Six of these go into each of 200 drones a year, joining a motor's magnet ring, shaft and propeller so that they turn as one at up to 7,000 rpm. Heights are from the motor's mounting face: the steel ring is 68 mm outside and 65 mm inside and ends at 27 mm, the magnets in it and the 62 mm stator core end at 23 mm, the windings are 59 mm across and reach 25.3 mm, the upper bearing's inner ring (10.2 mm across) ends at 24 mm, and the 6 mm shaft has a 10 mm head whose underside is at 35 mm. On top sits a 30 mm propeller hub with four M3 screws on a 20 mm circle, which brings 126 N of upward thrust and 3.3 N m of torque, while the windings below need cooling air.

Runout matters most at this speed, so the bore and the spigot for the magnet ring are turned in one clamping, from 6061-T6 bar. The bore is 5.98 mm, a press fit on the shaft. The propeller's screws pull the bell upward, and its top face bears under the shaft's head, so the press fit carries no thrust. A 9 mm boss reaches down to the bearing and touches only its inner ring.

The spigot is 3 mm deep and 0.06 mm under the ring's bore, which leaves room for adhesive. The underside at 27 mm clears the windings by 1.7 mm.

Between hub and rim the mill opens six windows for air and leaves spokes 4.5 mm wide. The top slopes, so a spoke is 6.6 mm thick at the hub and 2.5 mm at the rim. Torque puts 18 N on each spoke's outer end. Even if the whole moment fell on the thin end, it would see about 32 MPa. The four M3 threads have 8 mm of hub.

The model, in CadQuery:

```python
"""Motor bell."""

import math
import cadquery as cq

EDGE = 0.4  # broken edges and lead-ins
BEARING_W = 6
BEARING_Z = (2, 18)
SHAFT_D = 6
SHAFT_PRESS = 0.02
BASE_H = BEARING_Z[1] + BEARING_W
MOTOR_D = 68
YOKE_T = 1.5
YOKE_Z = (6, 27)
GLUE = 0.06  # play of bonded seats
BELL_SPIGOT, BELL_LIP_D, BELL_RIM, BELL_TOP, HUB_D, BELL_BOSS_D = 3, 62, 28.5, 35, 28, 9
BELL_CONE_TOP = 34
SPOKES, SPOKE_W, BELL_WINDOW, BELL_WINDOW_R = 6, 4.5, (15.5, 30.5), 2.6
PROP_PCD = 20


def polar(radius, angle):
    return radius * math.cos(math.radians(angle)), radius * math.sin(math.radians(angle))


PROP_SCREWS = [polar(PROP_PCD / 2, 90 * k) for k in range(4)]


def lathed(profile):
    """A body of revolution about z from (radius, height) corners."""
    return cq.Workplane("XZ").polyline(profile).close().revolve(360, (0, 0, 0), (0, 1, 0))


def bell_windows():
    windows = cq.Sketch().circle(BELL_WINDOW[1]).circle(BELL_WINDOW[0], mode="s")
    for k in range(SPOKES // 2):  # each bar makes two opposite spokes
        windows = windows.rect(2 * MOTOR_D, SPOKE_W, angle=k * 360 / SPOKES, mode="s")
    return windows.vertices().fillet(BELL_WINDOW_R).reset()


BELL_BORE = SHAFT_D - SHAFT_PRESS
BELL_SPIGOT_D = MOTOR_D - 2 * YOKE_T - GLUE

bore, rim, low = BELL_BORE / 2, MOTOR_D / 2, YOKE_Z[1] - BELL_SPIGOT
bell = lathed([
    (bore, BASE_H), (BELL_BOSS_D / 2, BASE_H), (BELL_BOSS_D / 2, YOKE_Z[1]), (BELL_LIP_D / 2, YOKE_Z[1]),
    (BELL_LIP_D / 2, low), (BELL_SPIGOT_D / 2 - EDGE, low), (BELL_SPIGOT_D / 2, low + EDGE), (BELL_SPIGOT_D / 2, YOKE_Z[1]),
    (rim, YOKE_Z[1]), (rim, BELL_RIM), (HUB_D / 2, BELL_CONE_TOP), (HUB_D / 2, BELL_TOP), (bore + EDGE, BELL_TOP), (bore, BELL_TOP - EDGE),
])
bell = bell.cut(cq.Workplane("XY").placeSketch(bell_windows()).extrude(BELL_TOP))
bell = bell.cut(cq.Workplane("XY").pushPoints(PROP_SCREWS).circle(3 / 2).extrude(BELL_TOP))

result = bell
```
